One half of a robot's hand, which carries a sprung thumb and is closed by a cover. The hand holds 100 g.

Datum: the wrist face (x = 0, x to the fingers), the middle of the wrist (y = 0, y to the back of the hand) and the seam with the cover.
- Forearm: a 1.5 mm end wall, whose two halves close round the hand. Its opening is 6.2 mm in y and 10.2 mm across the seam, half on each side.
- Thumb: pivots at x = 8, y = -5.5 on a 4.5 mm bore, with a 7.6 mm hub and a blade 4 mm thick. Shut, it points 20 degrees below x. It opens 60 degrees further and must stop at both ends.
- Spring: 5.3 mm inside, 7.1 mm outside, 7.3 mm long, with 6.5 mm legs. It gives 50 N mm shut and 100 N mm open.
- The cover's floor lies 7.4 mm beyond the seam. Its 2 mm screws are at the pivot and at x = 7.5, y = 6.
- The builder has two hands, so the wound spring must stay in place before the cover goes on.
- 2,000 a year.

The spring sets the layout. If the pivot were split between the two halves, the builder would have to close the hand over a loaded spring. So this half has the whole post, 4.3 mm thick at its tip, which rises from a floor 8.2 mm below the seam to the cover's floor 7.4 mm above it. The coils sit round it. One leg lies in a 3.5 mm wide way, and the other rests on the corner of a stop until the thumb takes it over.

When the cover is screwed on, the post is held at both ends against the spring's 100 / 6.5 = 15 N. The two straight sides of the thumb's recess, 60 degrees apart, are its stops.

At the wrist, a 5.9 mm neck passes the forearm's wall and ends in a head 11 mm wide, which can't pull out. With so many rooms and posts the part is moulded, in ABS for knocks, with 1.8 mm left under the recess, or 1.3 mm where the knuckle groove crosses it.

CAD program (build123d, mm):

```python
"""Hand half."""

from math import cos, radians, sin
from build123d import *

PILOT = 1.6
CLEAR = 2.2
HEAD_ROOM = 4.2
DRAFT, FINE_DRAFT = 1, 0.5
WALL, THIN_WALL = 1.8, 1.5
HAND = ((0.2, -9), (3, -11), (12, -11), (15, -8), (15, 8.3), (19, 8.3), (27.2, 4), (30.2, -3.5), (34, -2), (30.5, 7), (20, 12.5), (4, 12.5), (0.2, 9))
FINGER_STEP = ((19, 14), (20, 11.8), (30, 6.5), (32, 0.5), (27, -2), (29, -6), (38, -4), (33, 12))
HAND_HALF, HAND_SEAT, HAND_SCREW = 10, 9, (7.5, 6)
HAND_ROOM, SPRING_ROOM, HAND_HOLLOW, POST_HOLE = 7.4, 8.2, (10.5, 10), 11.5  # deep in the cover and in the half that takes the spring; the pilot in the thumb's post
HOLLOW_BEVEL = 2.5  # the hollow's corner follows the bevel at the back of the wrist
TENON_NECK, TENON_HEAD, TENON_HALF, TENON_PLAY = 6, (2, 11), 5, 0.1
THUMB_PIVOT, THUMB_SHUT, THUMB_OPEN = (8, -5.5), -20, 60  # opened by hand, and shut by a spring
THUMB = ((0, -2), (13, -2), (19, 2.5), (17, 5.2), (11.7, 2), (0, 2))
THUMB_HUB_D = 7.6
BOSS_D = 4.4
SPRING_WIRE = 0.9
SPRING_R = 3.1
SPRING_LEG = 6.5
SPRING_WAY = 3.5
KNUCKLE, KNUCKLE_GROOVE = 13.5, (1, 0.5)


def outline(*corners):
    """A face through corners (x, y) or (x, y, radius)."""
    with BuildSketch() as face:
        Polygon(*[c[:2] for c in corners], align=None)
        for c in corners:
            if len(c) > 2:
                fillet(face.vertices().sort_by_distance((c[0], c[1], 0))[0], c[2])
    return face.sketch


def turned(point, angle, origin=(0, 0)):
    """A corner turned about the origin, then shifted; its radius stays."""
    c, s = cos(radians(angle)), sin(radians(angle))
    return (origin[0] + point[0] * c - point[1] * s, origin[1] + point[0] * s + point[1] * c, *point[2:])


def pegs(places, d, start, end, draft=FINE_DRAFT):
    """Round bosses or cored holes along z, d across at start and wider toward end."""
    with BuildPart() as peg:
        with BuildSketch(Plane.XZ):
            grow = abs(end - start) * sin(radians(draft))
            add(outline((0, start), (d / 2, start), (d / 2 + grow, end), (0, end)))
        revolve(axis=Axis.Z)
    return [Pos(*place) * peg.part for place in places]


def block(centre, size, start, end, draft=FINE_DRAFT):
    """A rib, pocket or notch along z, of that size at start and wider toward end."""
    grow = 2 * abs(end - start) * sin(radians(draft))
    with BuildPart() as piece:
        with BuildSketch(Plane((*centre, end), (1, 0, 0), (0, 0, start - end))):
            Rectangle(size[0] + grow, size[1] + grow)
        extrude(amount=abs(end - start), taper=draft)
    return piece.part


def hand_rooms(deep):
    """The thumb's sweep, whose two straight sides are its stops, the way of the spring's leg, and the hollow round the screw boss."""
    half, far, shut, wide = THUMB[-1][1] + 0.02, 12, THUMB_SHUT, THUMB_SHUT - THUMB_OPEN
    with BuildPart() as sweep:
        with BuildSketch():
            with Locations(THUMB_PIVOT):
                Circle(THUMB_HUB_D / 2 + 0.4)
            add(outline(*[turned(p, a, THUMB_PIVOT) for p, a in (((0, half), shut), ((far, half), shut), ((far, -half), wide), ((0, -half), wide))]))
        extrude(amount=deep, taper=FINE_DRAFT)
    way = block((THUMB_PIVOT[0] + SPRING_R + SPRING_WIRE / 2 - SPRING_WAY / 2, THUMB_PIVOT[1] + SPRING_LEG / 2 + 0.5), (SPRING_WAY, SPRING_LEG), deep, 0)
    with BuildPart() as hollow:
        add(block((HAND_SCREW[0], HAND_SCREW[1] - 0.5), HAND_HOLLOW, deep, 0))
        chamfer(hollow.edges().sort_by_distance((*HAND[-1], deep / 2)).filter_by(Plane.XY, reverse=True)[0], HOLLOW_BEVEL)
    return [sweep.part, way, hollow.part]


way = -1

screws, neck, deep = [THUMB_PIVOT, HAND_SCREW], -THIN_WALL - TENON_PLAY, HAND_ROOM if way > 0 else SPRING_ROOM
with BuildPart() as hand:
    with BuildSketch():
        add(outline(*HAND))
    extrude(amount=HAND_HALF, taper=DRAFT)
    chamfer(hand.edges().group_by(Axis.Z)[-1], 0.7)
    with BuildSketch(Plane.XY.offset(HAND_HALF / 2)):  # the outer finger stands back
        add(outline(*FINGER_STEP))
    extrude(amount=HAND_HALF, taper=-DRAFT, mode=Mode.SUBTRACT)
    add(block((KNUCKLE, 0), (KNUCKLE_GROOVE[0], 4 * HAND_HALF), HAND_HALF - KNUCKLE_GROOVE[1], HAND_HALF + 1, 20), mode=Mode.SUBTRACT)
    with BuildSketch():  # the groove runs on across the back of the hand
        with Locations((KNUCKLE, HAND[-2][1])):
            Rectangle(KNUCKLE_GROOVE[0], 2 * KNUCKLE_GROOVE[1])
    extrude(amount=HAND_HALF, taper=-DRAFT, mode=Mode.SUBTRACT)
    add(block((-1, 0), (3, TENON_NECK - 0.1), TENON_NECK - 1, 0))
    add(block((neck - TENON_HEAD[0] / 2, 0), (TENON_HEAD[0] - 0.1, TENON_HEAD[1]), TENON_HALF, 0))
    add(hand_rooms(deep), mode=Mode.SUBTRACT)
    add(pegs([HAND_SCREW], BOSS_D - 0.1, 0, deep + 0.5))
    if way > 0:
        add(pegs(screws, CLEAR, HAND_HALF, -1), mode=Mode.SUBTRACT)
        add(pegs(screws, HEAD_ROOM, HAND_SEAT, HAND_HALF + 1), mode=Mode.SUBTRACT)
    else:
        add(pegs([THUMB_PIVOT], BOSS_D - 0.1, -HAND_ROOM, deep + 0.5))
        chamfer(hand.edges().group_by(Axis.Z)[0], 0.3)
        add(pegs([THUMB_PIVOT], PILOT - 0.1, POST_HOLE - HAND_ROOM, -HAND_ROOM - 1), mode=Mode.SUBTRACT)
        add(pegs([HAND_SCREW], PILOT - 0.1, HAND_HALF - WALL, -1), mode=Mode.SUBTRACT)
        mirror(about=Plane.XY, mode=Mode.REPLACE)

result = hand.part
```
